- Centres the rotor of a drone's direct-drive motor. Datum: the motor's foot, z up along the axis, mm.
- Bearings of 12 mm bore at z = 6 to 12 and 38 to 44, with a loose spacer between them.
- Rotor cap: 12 mm bore from z = 44 to 55, flat on top.
- Propeller hub: lies on the cap and centres on this part in a 16.05 mm bore, 3 mm deep.
- The cap is screwed to the hub and carries the magnets, so drive torque stays out of this part.
- Thrust of 137 N pulls the cap upward. Rings, spacer and cap must be clamped together; there is 6 mm of room under the lower ring.
- 4,000 rpm, damp air and spray. Needed: 2,000 a year.

With no torque to carry, the shaft has to centre the parts and hold them against 137 N. It is turned from 303 stainless bar, which machines freely and resists damp, and both seats are ground in one holding so they run true to each other.

A 16 mm head, 2 mm high, rests on the cap and takes its upward pull. The same head centres the propeller hub.

The shank is 12 mm through the bearings and 12.04 mm in the cap, so the cap is pressed on. The bearings have to slide, but their bores measure 11.992 to 12.000 mm, so a shank of exactly 12 mm, as drawn, can be 0.008 mm too tight. It must be ground to between 11.983 and 11.991 mm there, which leaves a gap of 0.001 to 0.017 mm. It ends at z = 6.3, 0.3 mm inside the lower ring's face. A washer and screw in its M5 thread therefore clamp the rings, not the shaft's own end. The thread is 10 mm deep.

CAD program (CadQuery, mm):

```python
"""Motor shaft."""

import cadquery as cq

PITCH = {2.5: 0.45, 3: 0.5, 4: 0.7, 5: 0.8, 6: 1}
BOSS_H = 44
BEARING_BORE = 12
BEARING_Z = (6, 38)
CAP_TOP = 55
SHAFT_HEAD, SHAFT_HEAD_H, SHAFT_PRESS, SHAFT_HOLE = 16, 2, 0.04, (10, 13)
SHAFT_FOOT = BEARING_Z[0] + 0.3  # short of the lower ring's face, so that the screw clamps rings, spacer and cap


def spun(profile, z=0):
    """Revolves (radius, z) points about z."""
    return cq.Workplane("XZ", origin=(0, 0, z)).polyline(profile).close().revolve(360, (0, 0, 0), (0, 1, 0))


def tapped(z, d, depth, drilled):
    """A blind tapped hole, upwards from z: the thread at its major diameter, the tap drill beyond it."""
    core = (d - PITCH[d]) / 2
    return spun([(0, 0), (d / 2, 0), (d / 2, depth), (core, depth), (core, drilled), (0, drilled + 0.6 * core)], z)


def shaft_side():
    r, tight = BEARING_BORE / 2, (BEARING_BORE + SHAFT_PRESS) / 2
    return [
        (r - 0.5, SHAFT_FOOT),
        (r, SHAFT_FOOT + 0.5),
        (r, BOSS_H),
        (tight, BOSS_H + 1),
        (tight, CAP_TOP),
        (SHAFT_HEAD / 2, CAP_TOP),
        (SHAFT_HEAD / 2, CAP_TOP + SHAFT_HEAD_H - 0.4),
        (SHAFT_HEAD / 2 - 0.4, CAP_TOP + SHAFT_HEAD_H),
    ]


shaft = spun([(0, SHAFT_FOOT), *shaft_side(), (0, CAP_TOP + SHAFT_HEAD_H)])
shaft = shaft.cut(tapped(SHAFT_FOOT, 5, *SHAFT_HOLE))

result = shaft
```
